The inner door of a CO2 incubator must close gas-tight on the chamber's mouth at the turn of a hand latch. This part makes that seal, and comes off by hand for cleaning.

- Chamber rim: 0.91 mm steel sheet, 470 x 600 mm inside, corner radius 20 mm. It stands 5 mm out from the case's front frame.
- Frame opening: 478 x 608 mm. The gap round the rim is to be covered.
- Door: flat steel, closing parallel to the frame with its inner face 10.1 mm in front of it. Window seals on the door begin 11.5 mm inward of the chamber's walls and must not be touched.
- Latch: draws the door in by 2.2 mm, by hand.
- Surroundings: humid air with 5% CO2 at 37 °C, dry heat at 180 °C, wiping with 70% ethanol.
- Production: 1,000 a year.

A hand latch cannot squash 2 m of solid rubber, so the seal is a lip that bends. It stands 11.4 mm from the frame and the door stops at 10.1 mm, which bends it by 1.3 mm. The latch's 2.2 mm draw covers that. The lip tapers to about 1.1 mm and leans inward by 8.3 mm; once bent, it still stays about 2 mm short of the window seals.

Silicone stays elastic at 180 °C and withstands damp and ethanol. The gasket is pressed as one endless frame, because a joint at a corner would be a place to leak.

It holds by its own grip: a groove 5 mm deep and 0.61 mm wide is pushed over the 0.91 mm rim, and pulls off again for cleaning.

Outside the rim a skirt 2 mm thick reaches 8 mm from the chamber's inner face. It bridges the 3.1 mm gap and lies on 4 mm of the frame, so spills and dirt stay out of the gap.

The part in CadQuery (millimetres):

```python
"""Chamber gasket."""

import cadquery as cq

THIN = 0.91
THICK = 1.9
SQUEEZE = 1.3
GRIP = 0.3
CW = 470
CH = 600
CORNER = 20
NOSE = 5
STAND = 12
LIP = STAND - THICK + SQUEEZE

w = CW
h = CH
r = CORNER
section = [(-2, 0), (0, 0), (0, NOSE), (THIN - GRIP, NOSE), (THIN - GRIP, 0), (8, 0), (8, 2), (3, 2.5), (3, 7), (-1.3, 7.3), (-6.5, LIP), (-8.3, LIP), (-2, 6)]
cut = [(r + x, z) for x, z in section]

result = cq.Workplane()
for angle, a, b in ((0, w, h), (90, h, w), (180, w, h), (270, h, w)):
    plane = cq.Workplane("XZ", origin=(a / 2 - r, b / 2 - r, 0))
    side = plane.polyline(cut).close().extrude(b - 2 * r)
    corner = plane.polyline(cut).close().revolve(90, (0, 0, 0), (0, 1, 0))
    for piece in (side, corner):
        result = result.union(piece.rotate((0, 0, 0), (0, 0, 1), angle))
```
